A picking robot's rods hang on ball joints over open food, without grease. This piece carries one joint: a plastic half cup for a 16 mm ball, which tilts up to 60 degrees and is held on by springs. The ball's centre stands 26 mm from the end of an aluminium boss, 18 mm across, with an M10 thread at least 20 mm deep. The rod can push with 1,300 N across the ball. To fit a rod, the cup is pulled outward over the ball's free end, and the springs allow 7.5 mm for that. We use 2,400 a year.

The neck decides the material. It must be thin so that the cup can tilt, and I make it 7.5 mm. At its foot, 11 mm from the ball's centre, the stress is 1,300 × 11 / 41.4 = 345 MPa. Annealed 316 yields near 205 MPa, so I use 420 bar tempered to 800 MPa strength. Ball and neck are then hardened, and the ball is ground and polished to run dry on plastic.

Everything round is turned in one chucking, which keeps ball and thread in line. The neck joins the ball with a 1.5 mm radius and widens in a cone to a 15 mm shoulder, which seats on the boss and keeps most of the bending off the thread. Two flats, 13 mm apart, take a spanner. The ball's end is cut flat 7.2 mm from its centre, so the cup passes within the springs' travel.

CAD program (CadQuery, mm):

```python
"""Ball stud."""

import math
import cadquery as cq

PAIR = 96  # between the two rods of a forearm
BARREL_L = 44
BALL_D, NECK_D, STUD_D, STUD_FLATS, STUD_THREAD, STUD_THREAD_L = 16, 7.5, 15, 13, 10, 16
STUD_L, NECK_R, BALL_FLAT = (PAIR - BARREL_L) / 2, 1.5, 7.2
STUD_RELIEF_R = 0.5  # in the corners of the thread relief

NECK_AT = -math.sqrt(BALL_D**2 - NECK_D**2) / 2
STUD_NECK = [(NECK_D, NECK_AT), (NECK_D, -11), (STUD_D, -21), (STUD_D, -STUD_L)]
STUD_SHANK = [(STUD_THREAD - 2, -STUD_L - STUD_THREAD_L), (STUD_THREAD, 1 - STUD_L - STUD_THREAD_L), (STUD_THREAD, -STUD_L - 3), (7.8, -STUD_L - 3), (7.8, -STUD_L)]

stud = (
    cq.Workplane("XZ")
    .moveTo(0, BALL_FLAT)
    .lineTo(math.sqrt((BALL_D / 2) ** 2 - BALL_FLAT**2), BALL_FLAT)
    .threePointArc((BALL_D / 2, 0), (NECK_D / 2, NECK_AT))
    .polyline(
        [(d / 2, z) for d, z in [*STUD_NECK[1:], *STUD_SHANK[::-1], (0, -STUD_L - STUD_THREAD_L)]],
        includeCurrent=True,
    )
    .close()
    .revolve(360, (0, 0), (0, 1))
)
stud = stud.edges("%CIRCLE").filter(lambda edge: abs(edge.Center().z - NECK_AT) < 0.01).fillet(NECK_R)
stud = (
    stud.edges("%CIRCLE")
    .filter(lambda edge: abs(2 * edge.radius() - STUD_SHANK[-1][0]) < 0.01)
    .fillet(STUD_RELIEF_R)
)

flats = (
    cq.Workplane("XY", origin=(0, 0, -STUD_L))
    .pushPoints([(0, way * (STUD_FLATS / 2 + 2)) for way in (1, -1)])
    .box(STUD_D, 4, 10, centered=(True, True, False))
)

result = stud.cut(flats)
```
